The lid forms the upper front of a robot's body and opens for changing the dust bag. Datum: floor under the drive axle's middle, y aft, z up.

- It continues the neighbouring shells: plan R600 nose and R220 corners, 672 wide at z 551, leaning in 1.5°, shoulder R105, top at z 1064.
- Seams: 3 mm about z 893, 6 mm about y −88.
- A metal plate stiffens the roof from below, upper face at z 1061. It has M4 threads for the hinge at y −104, x 0, ±90, ±180.
- Optical head on the roof: two 4.2 mm screws at (±38, −168), cable ø6 in a bush for a 10 mm hole at (0, −168).
- Three latch keepers, adjustable, at (0, −315) and (±325, −115): M3 screws 9 and 18 mm above z 893.
- Light enough for one hand; 20 a year.

This is a large double-curved skin in small numbers, so I have it vacuum formed from ABS. The former costs a fraction of an injection mould, and the 1.5° lean and the 105 mm shoulder let the sheet draw evenly and release.

The skin is 3 mm thick, which just fills the space between the outer surface and the stiffening plate. That plate takes the hinge's load, so the plastic needs no ribs. The lid has no rear wall; two are formed together, joined at that open edge, and sawn apart.

Trimming leaves half of each seam: the lower edge lies at z 894.5, the rear edge at y −91. The keeper holes are 5 mm for M3 screws, so each latch can be shifted about 1 mm to suit the formed shape. Hinge and head screws pass through 4.5 mm holes, and the cable's bush through a 10 mm one.

CAD program (CadQuery, mm):

```python
"""Lid."""

import math
import cadquery as cq

SIDES = (-1, 1)  # left, right
CLEAR = {3: 3.4, 4: 4.5, 5: 5.5, 6: 6.6, 8: 9, 10: 11}
SETTING_HOLE = 5  # an M3 screw can be shifted 1 each way in it
HALF_W, NOSE_Y, TAIL_Y = 336, -324, 490
NOSE_R, CORNER_R, TAIL_R = 600, 220, 130
NOSE_CY, CORNER_X = NOSE_Y + NOSE_R, HALF_W - CORNER_R
CORNER_A = math.degrees(math.asin(CORNER_X / (NOSE_R - CORNER_R)))
CORNER_Y = NOSE_CY - (NOSE_R - CORNER_R) * math.cos(math.radians(CORNER_A))
WAIST_Z = 551
SEAM_Z = 893
TOP_Z = 1064
SHELL_T, SHOULDER_R, DRAFT = 3, 105, 1.5
LID_GAP = 3
JOINT_Y, JOINT_GAP = -88, 6  # where lid and front shell meet the rear shell
HINGE_SCREW_X, HINGE_SCREW_Y = [90 * k for k in range(-2, 3)], 16
LATCH_A = 82  # the side latches, from straight ahead
LATCH_KEEPER_SCREWS = (9, 18)
HEAD_Y = -168
HEAD_SCREW_X, HEAD_CABLE_D = 38, 10
NOSE = ((0, NOSE_CY), NOSE_R, 0)  # a station round the plan: centre, radius and bearing from straight ahead


def corner(angle):
    return (math.copysign(CORNER_X, angle), CORNER_Y), CORNER_R, angle


def on_rim(station, inset=0, z=0):
    """A frame on the plan: x along the rim, y inward, z up."""
    (x, y), radius, angle = station
    return cq.Location((x, y, z), (0, 0, angle)) * cq.Location((0, inset - radius, 0))


def on_shell(station, z):
    """A frame on the shells' leaning skin: y up the skin, z outward."""
    rim = on_rim(station, (z - WAIST_Z) * math.tan(math.radians(DRAFT)), z)
    return rim * cq.Location((0, 0, 0), (90 - DRAFT, 0, 0))


def room(y0, y1, z0, z1, width=1000):
    return (
        cq.Workplane("XY")
        .box(width, y1 - y0, z1 - z0, centered=(True, False, False))
        .translate((0, y0, z0))
    )


def plan(inset=0, z=0):
    a = math.radians(CORNER_A)
    mid_a = (a + math.pi / 2) / 2
    nose_r, corner_r, tail_r = NOSE_R - inset, CORNER_R - inset, TAIL_R - inset
    side, tail = HALF_W - inset, TAIL_Y - inset
    tail_x, tail_y = HALF_W - TAIL_R, TAIL_Y - TAIL_R
    nose_end_x, nose_end_y = nose_r * math.sin(a), NOSE_CY - nose_r * math.cos(a)
    corner_mid_x = CORNER_X + corner_r * math.sin(mid_a)
    corner_mid_y = CORNER_Y - corner_r * math.cos(mid_a)
    tail_mid_x, tail_mid_y = tail_x + tail_r * math.sqrt(0.5), tail_y + tail_r * math.sqrt(0.5)
    return (
        cq.Workplane("XY", origin=(0, 0, z))
        .moveTo(-nose_end_x, nose_end_y)
        .threePointArc((0, NOSE_Y + inset), (nose_end_x, nose_end_y))
        .threePointArc((corner_mid_x, corner_mid_y), (side, CORNER_Y))
        .lineTo(side, tail_y)
        .threePointArc((tail_mid_x, tail_mid_y), (tail_x, tail))
        .lineTo(-tail_x, tail)
        .threePointArc((-tail_mid_x, tail_mid_y), (-side, tail_y))
        .lineTo(-side, CORNER_Y)
        .threePointArc((-corner_mid_x, corner_mid_y), (-nose_end_x, nose_end_y))
        .close()
    )


def hull(inset, below=0):
    """The upper body as one solid, leaning in by the draft, with a round shoulder."""
    return (
        plan(inset - below * math.tan(math.radians(DRAFT)), WAIST_Z - below)
        .extrude(TOP_Z - inset - WAIST_Z + below, taper=DRAFT)
        .faces(">Z")
        .edges()
        .fillet(SHOULDER_R - inset)
    )


LATCH_STATIONS = [NOSE, *[corner(s * LATCH_A) for s in SIDES]]
LATCHES = [on_shell(st, SEAM_Z) for st in LATCH_STATIONS]
HINGE_SCREWS = [(x, JOINT_Y - HINGE_SCREW_Y) for x in HINGE_SCREW_X]
HEAD_SCREWS = [(s * HEAD_SCREW_X, HEAD_Y) for s in SIDES]


def shell(part_of_hull):
    return hull(0).cut(hull(SHELL_T, 10)).intersect(part_of_hull)


lid = shell(room(2 * NOSE_Y, JOINT_Y - JOINT_GAP / 2, SEAM_Z + LID_GAP / 2, 2 * TOP_Z))
for latch in LATCHES:
    lid = lid.cut(
        cq.Workplane(cq.Plane(latch))
        .pushPoints([(0, y) for y in LATCH_KEEPER_SCREWS])
        .circle(SETTING_HOLE / 2)
        .extrude(-10)
    )
top = cq.Workplane("XY", origin=(0, 0, TOP_Z))
lid = lid.cut(top.pushPoints(HINGE_SCREWS + HEAD_SCREWS).circle(CLEAR[4] / 2).extrude(-10))
lid = lid.cut(
    cq.Workplane("XY", origin=(0, 0, TOP_Z))
    .pushPoints([(0, HEAD_Y)])
    .circle(HEAD_CABLE_D / 2)
    .extrude(-10)
)

result = lid
```
